Under a robot vacuum cleaner, air and dirt enter a mouth 70.8 mm wide. A flexible part is needed to close the mouth's rear side down to the floor, so that dirt is not left behind.

- Datum: the floor, and the mouth's rear edge. Distances run backward from that edge.
- The robot's underside is 9 mm above the floor.
- A rigid frame lies below it, with its upper face at 7.7 mm. It reaches 21.6 mm back, and has a slot 84.6 mm long, open to the mouth, from 0.3 mm ahead of the datum to 1.8 mm behind.
- Three round bosses of the frame, 9.1 mm across, pass through the gap at 12.6 mm back: one in the middle and one 39 mm to either side.
- Between the frame's end walls there is 98 mm.
- The robot drives at 0.3 m/s over hard floors with joints up to 3 mm high, and also backward.
- It must not drag on a flat floor.
- It wears, so owners must be able to replace it.
- 50,000 a year.

The lip must fold over a 3 mm joint in both directions and spring back, so it is pressed in rubber. The blade tapers from 1.5 mm at the root to 0.9 mm at the tip, which spreads the bend evenly over its upper half instead of gathering it at the root. It ends 0.3 mm above the floor: close enough to stop all but fine sand, without drag.

The blade is 84 mm wide, 6.6 mm more than the mouth at each end, so little air slips round it. The slot leaves 0.3 mm behind it.

A flange, 91 x 19.6 mm and 1.5 mm thick, lies between frame and underside. The gap there is 1.3 mm, so the frame squeezes it by 0.2 mm. That holds and seals it without adhesive, and a worn lip comes away with the frame. Three 9.4 mm openings fit round the frame's bosses and stop the lip being pulled out.

The part in FreeCAD (millimetres):

```python
"""Inlet lip. Its blade is the rear wall of the mouth. The floor is z = 0, and +y points backward; the mouth's rear edge lies at y = -8.6 (LIP_Y)."""

import FreeCAD as App
import Part
from FreeCAD import Vector

BELLY_Z = 9
INLET_Y = -13
INLET_L = 8
DUCT_FLARE = 0.8
FRAME_SCREWS = [(-39, 4), (0, 4), (39, 4)]
FRAME_W = 102
LIP_T = 1.5
LIP_W = 84
LIP_GAP = 0.3
EAR_D = 9.6

LIP_Y = INLET_Y + (INLET_L + DUCT_FLARE) / 2

flange = BELLY_Z - LIP_T
profile = [(LIP_Y, flange), (LIP_Y + 0.3, LIP_GAP), (LIP_Y + 1.2, LIP_GAP), (LIP_Y + LIP_T, flange)]
points = [Vector(-LIP_W / 2, y, z) for y, z in profile]
blade = Part.Face(Part.makePolygon(points + points[:1])).extrude(Vector(LIP_W, 0, 0))

width = FRAME_W - 11
plate = Part.makeBox(width, 11 - LIP_Y, LIP_T, Vector(-width / 2, LIP_Y, flange))
discs = [Part.makeCylinder((EAR_D - 0.2) / 2, LIP_T + 2, Vector(x, y, flange - 1)) for x, y in FRAME_SCREWS]
lip = plate.cut(discs).fuse(blade).removeSplitter()

result = lip
Part.show(result)
```
